Two parallel shafts in a vehicle gearbox must turn at the same speed in opposite senses, so that a drive steps down to a lower level. One gear design serves both shafts.

- Shaft centres 56 mm apart; shafts 20 mm.
- Each shaft has two circlips with 22.8 mm between them and a 6 × 6 × 20 mm round-ended key, standing 2.5 mm proud, that starts 1.5 mm from the first circlip.
- Room for teeth up to 32 mm from the lower shaft's axis.
- Worst torque 50 N m, in both directions.
- Runs in semi-fluid grease and must slide on by hand.
- Four a year.

Equal speed at 56 mm centres means two equal gears of 56 mm pitch diameter. In module 2 that is 28 teeth with a 60 mm tip circle, 2 mm inside the room.

The tooth load is 50/0.028 = 1,790 N. On an 18 mm face that is about 141 MPa at the root, comfortable for case-hardened 16MnCr5 under load in both directions.

The key needs more length than the teeth do. A 34 mm hub carries the gear on to 22.8 mm, which fills the gap between the circlips and covers the whole key. On the key's 14 mm straight length the pressure is 5,000/(14 × 2.5) = 143 MPa.

The blank is turned, the keyway broached and the teeth hobbed. The bore is ground to 20.04 mm after hardening, so the gear still slides on by hand.

The part in CadQuery (millimetres):

```python
"""Transfer gear."""

import math
import cadquery as cq

EDGE = 0.5  # lead-in on turned edges and seats
SLIP = 0.04
KEYS = {14: (5, 5, 3, 2.3), 17: (5, 5, 3, 2.3), 20: (6, 6, 3.5, 2.8), 25: (8, 7, 4, 3.3)}  # DIN 6885: width, height, depth in shaft, depth in hub
CLIP = 1.2
SHAFT = 20
MODULE, BACKLASH = 2, 0.16
TRANSFER = 28
FRONT_WALL = 128
TRANSFER_AT = 104
TRANSFER_W = 18


def polar(r, angle):
    return r * math.cos(math.radians(angle)), r * math.sin(math.radians(angle))


def half_tooth(radius, teeth, module, play, pressure=20):
    """Half the angle that an involute tooth fills at a radius."""
    involute = lambda a: math.tan(a) - a
    base = module * teeth / 2 * math.cos(math.radians(pressure))
    return math.degrees((math.pi / 2 - play / module) / teeth + involute(math.radians(pressure)) - involute(math.acos(min(base / radius, 1))))


def tooth_ring(teeth, low, high, play):
    """Involute teeth between two radii, the first on +x."""
    start = max(low, MODULE * teeth / 2 * math.cos(math.radians(20)))
    radii = [start + (high - start) * f for f in (0, 0.12, 0.3, 0.6, 1)]
    flank = [(r, half_tooth(r, teeth, MODULE, play)) for r in radii]
    root = flank[0][1]
    ring = cq.Workplane("XY").moveTo(*polar(low, -root))
    for k in range(teeth):
        a = 360 * k / teeth
        up, down = [polar(r, a - h) for r, h in flank], [polar(r, a + h) for r, h in flank[::-1]]
        if start > low:
            ring = ring.lineTo(*up[0])
        ring = ring.spline(up[1:], includeCurrent=True).lineTo(*down[0]).spline(down[1:], includeCurrent=True)
        if start > low:
            ring = ring.lineTo(*polar(low, a + root))
        if k < teeth - 1:
            ring = ring.lineTo(*polar(low, a + 360 / teeth - root))
    return ring.close()


def tip_d(teeth):
    return MODULE * (teeth + 2)


def spur_gaps(teeth, width):
    """The gaps of a spur gear, to be cut from its blank."""
    ring = tooth_ring(teeth, MODULE * (teeth / 2 - 1.25), tip_d(teeth) / 2 + 0.2, BACKLASH)
    return cq.Workplane("XY").circle(tip_d(teeth) / 2 + 2).extrude(width).cut(ring.extrude(width))


tip = tip_d(TRANSFER) / 2
hub = 34 / 2
length = FRONT_WALL - CLIP - TRANSFER_AT
bore = (SHAFT + SLIP) / 2

blank = (
    cq.Workplane("XZ")
    .polyline([
        (bore + EDGE, 0),
        (tip - EDGE, 0),
        (tip, EDGE),
        (tip, TRANSFER_W - EDGE),
        (tip - EDGE, TRANSFER_W),
        (hub, TRANSFER_W),
        (hub, length - EDGE),
        (hub - EDGE, length),
        (bore + EDGE, length),
        (bore, length - EDGE),
        (bore, EDGE),
    ])
    .close()
    .revolve(360, (0, 0, 0), (0, 1, 0))
)

key_width, key_depth = KEYS[SHAFT][0], KEYS[SHAFT][3]
keyway = cq.Workplane("XY").box(SHAFT / 2 + key_depth, key_width, length, centered=(False, True, False))

result = blank.cut(keyway).cut(spur_gaps(TRANSFER, TRANSFER_W))
```
